In a robot hand's knuckle this gear takes the drive from a pinion at right angles, slows it three to one and hands it to a mitre gear on the same axis. Distances count outward along that axis from where the pinion's axis crosses it: the mitre gear's flat back lies at 3.0 mm, with two round dogs of 1.6 mm on an 8 mm circle, 1.1 mm long, and a bush of 4.03 mm through its middle; a fixed bearing flange follows at 4.35 mm. The pinion has 12 teeth of module 0.5, from 6.8 to 9.3 mm along its own axis. A hood leaves a radius of 9.35 mm round the teeth and 8.8 mm at the back. Each gear carries 1.15 N m at its peak; 3,000 a year.

Only 1.35 mm lies between the mitre gear and the bearing flange. The gear is therefore a flat disc 1.3 mm thick, with its 36 teeth standing forward toward the pinion. Its rim is 18.2 mm across and follows the back cone, so it narrows where the hood does.

The teeth bear 1.15 N m / 8 mm = 144 N. At 3,000 a year they are moulded in 16MnCr5 and case-hardened. All teeth lie in one half of the mould.

Grinding is kept to two places: the back, which sets the play against the flange, and the 4.05 mm bore, which centres the gear on the bush. Two straight 1.7 mm holes fit over the dogs. Across their 8 mm circle each dog also carries 144 N, so the bond between the flat faces isn't relied on for torque.

CAD program (CadQuery, mm):

```python
"""Ring gear."""

import math
import cadquery as cq

BEVEL_ANGLE = 25  # pressure angle of the reducing bevels
BEVEL_BACKLASH = 0.06
KEY_PLAY = 0.1
GROUND_PLAY = 0.02
LEAD_IN = 0.2

BUSH_OUTSIDE = 4
BUSH_GRIP = 0.03

MODULE = 0.5
PINION = 12
WHEEL = 36
TOE, HEEL = 6.8, 9.3  # where the pinion's teeth start and end, from the apex
SHIFT = 0.1  # in modules: the pinion's teeth are so much higher and thicker, its wheel's so much less
STOUT = 0.15

LAYSHAFT_Y = 3.7
SIDE_GEAR_BACK = 6.7
SIDE_GEAR_OUT = 8
DOG_D = 1.6
DOG_CIRCLE = 8
RING_FACE, RING_BACK, RING_CROWN = SIDE_GEAR_BACK - LAYSHAFT_Y, SIDE_GEAR_OUT - LAYSHAFT_Y, 2.85
RING_BORE = BUSH_OUTSIDE + BUSH_GRIP + GROUND_PLAY

FLANK = (-1, -0.8, -0.6, -0.3, 0, 0.4, 0.8, 1.1)  # heights on a flank, in modules


def tip_slope(teeth, mate, shift):
    """Radius over height of a bevel gear's tip cone."""
    return math.tan(math.atan2(teeth, mate) + math.atan(2 * (1 + shift) / math.hypot(teeth, mate)))


def bevel_flank(module, teeth, mate, shift, stout):
    """A spherical involute, seen from the apex on the plane that touches the back cone."""
    cone, reach = math.atan2(teeth, mate), module * math.hypot(teeth, mate) / 2
    angle = math.radians(BEVEL_ANGLE)
    base = math.asin(math.sin(cone) * math.cos(angle))
    gap = (math.pi / 2 - 2 * shift * math.tan(angle) - stout + BEVEL_BACKLASH / 2 / module) / teeth

    def involute(slant):
        return math.acos(math.cos(slant) / math.cos(base)) / math.sin(base) - math.acos(math.tan(base) / math.tan(slant))

    points = []
    for height in FLANK:
        slant = cone + math.atan((shift + height) * module / reach)
        turn = gap + involute(max(slant, base)) - involute(cone)
        x, y, z = math.sin(slant) * math.cos(turn), math.sin(slant) * math.sin(turn), math.cos(slant)
        along = x * math.sin(cone) + z * math.cos(cone)
        across = x * math.cos(cone) - z * math.sin(cone)
        points.append((reach * across / along, reach * y / along))
    return points


def tooth_gap(share):
    """The gap between a flank and its mirror image, with a fully rounded root; x is radial."""
    cone = math.atan2(WHEEL, PINION)
    plane = cq.Plane(
        origin=(share * MODULE * WHEEL / 2, 0, share * MODULE * PINION / 2),
        xDir=(math.cos(cone), 0, -math.sin(cone)),
        normal=(math.sin(cone), 0, math.cos(cone)),
    )
    flank = [(share * x, share * y) for x, y in bevel_flank(MODULE, WHEEL, PINION, -SHIFT, -STOUT)]
    other = [(x, -y) for x, y in flank]
    return (
        cq.Workplane(plane)
        .spline(flank)
        .lineTo(flank[-1][0] + share * 0.3 * MODULE, 0)
        .lineTo(*other[-1])
        .spline(other[::-1])
        .tangentArcPoint(flank[0], relative=False)
        .wire()
        .val()
    )


# The blank: its rim follows the back cone, which leaves room for the hood
slope = tip_slope(WHEEL, PINION, -SHIFT)
toe, rim = TOE + 0.1, MODULE * (WHEEL / 2 + 0.2)
blank = (
    cq.Workplane("XZ")
    .polyline([
        (RING_BORE / 2, RING_FACE + LEAD_IN),
        (RING_BORE / 2 + LEAD_IN, RING_FACE),
        (toe, RING_FACE),
        (toe, toe / slope),
        (rim, rim / slope),
        (rim, RING_CROWN),
        (rim - (RING_BACK - RING_CROWN) * PINION / WHEEL, RING_BACK),
        (RING_BORE / 2, RING_BACK),
    ])
    .close()
    .revolve(360, (0, 0), (0, 1))
)

# Straight bevel teeth about Z, their apex at the origin and a gap on +X
gap = cq.Solid.makeLoft([tooth_gap(TOE / HEEL - 0.01), tooth_gap(1.15)], True)
gaps = [gap.rotate(cq.Vector(0, 0, 0), cq.Vector(0, 0, 1), 360 * k / WHEEL) for k in range(WHEEL)]

dogs = (
    cq.Workplane("XY", origin=(0, 0, RING_FACE))
    .pushPoints([(DOG_CIRCLE / 2, 0), (-DOG_CIRCLE / 2, 0)])
    .circle((DOG_D + KEY_PLAY) / 2)
    .extrude(RING_BACK)
)

result = blank.cut(cq.Workplane("XY").newObject(gaps)).cut(dogs)
```
